- Links a robot's push handle to a bracket inside its body, on the right.
- Datum: the handle's centre line, where the stay meets it. The stay runs straight forward from there, level.
- Handle: a mild-steel tube of 28 mm, bent to a radius of 298 mm. At the joint it runs 43.5° aslant to the robot's width, in a plane tilted by 7.5°.
- Bracket: an upright steel plate on the inboard side, with two M6 bolts that pass crosswise 224 and 284 mm from the datum.
- On its way the stay passes a 30 mm hole in the plastic rim, lined with a rubber sleeve.
- Load: 400 N up or down at the handle.
- Wet hands and detergent outside; 500 a year.

The first bolt sees the most: 400 N x 224 mm = 90 N m. The tube must also fit a 30 mm hole with rubber round it, so I choose 22 mm outside.

With a 4 mm wall, the section at the bolt hole has 856 mm³, and the stress is 105 MPa. A 2 mm wall would come to about 158 MPa, which leaves little for a knock in S235. The thick wall also lets the bolts be tightened without crushing the tube.

The bolt holes run horizontally through the middle of the section. There they hardly weaken it against a vertical load.

The rear end is coped to a 29 mm circle, along the handle's own slant and tilt. That fits the 28 mm tube with half a millimetre for the weld. The front end stops 20 mm past the second bolt.

So the part is sawn tube with one cope and two 6.6 mm holes, about 295 mm long. It is welded to the handle and painted with it.

The model, in OpenSCAD:

```openscad
// Right stay.

$fn = 96;

HANDLE_D = 28;
HANDLE_R = 298;
HANDLE_TILT = 7.5;
HANDLE_CREST = [0, -250, 1054];
STAY_X = 205;
STAY_D = 22;
STAY_WALL = 4;
STAY_END = 135;
STAY_BOLTS = [55, 115];

eps = 0.01;

// The point on the handle, so many degrees to the right of its crest, in the handle's own plane.
function on_handle(angle) = HANDLE_R * [sin(angle), 1 - cos(angle), 0];

STAY_ANGLE = asin(STAY_X / HANDLE_R);
STAY_JOINT = on_handle(STAY_ANGLE);
STAY_JOINT_Y = HANDLE_CREST[1] + STAY_JOINT[1] * cos(HANDLE_TILT);

STAY_START = -6;
COPE_D = HANDLE_D + 1;

// The handle where a stay meets it, seen from that stay's origin.
module cope() {
    angle = STAY_ANGLE + 2.5;
    rotate([-HANDLE_TILT, 0, 0])
        translate(on_handle(angle) - STAY_JOINT)
            rotate([0, 90, angle])
                cylinder(d = COPE_D, h = 100, center = true);
}

// Origin on the handle's centre line.
module stay() {
    length = STAY_END - STAY_JOINT_Y - STAY_START;
    difference() {
        translate([0, STAY_START, 0])
            rotate([-90, 0, 0])
                difference() {
                    cylinder(d = STAY_D, h = length);
                    translate([0, 0, -eps])
                        cylinder(d = STAY_D - 2 * STAY_WALL, h = length + 2 * eps);
                }
        cope();
        for (y = STAY_BOLTS)
            translate([0, y - STAY_JOINT_Y, 0])
                rotate([0, 90, 0])
                    cylinder(d = 6.6, h = STAY_D + 2, center = true);
    }
}

stay();
```
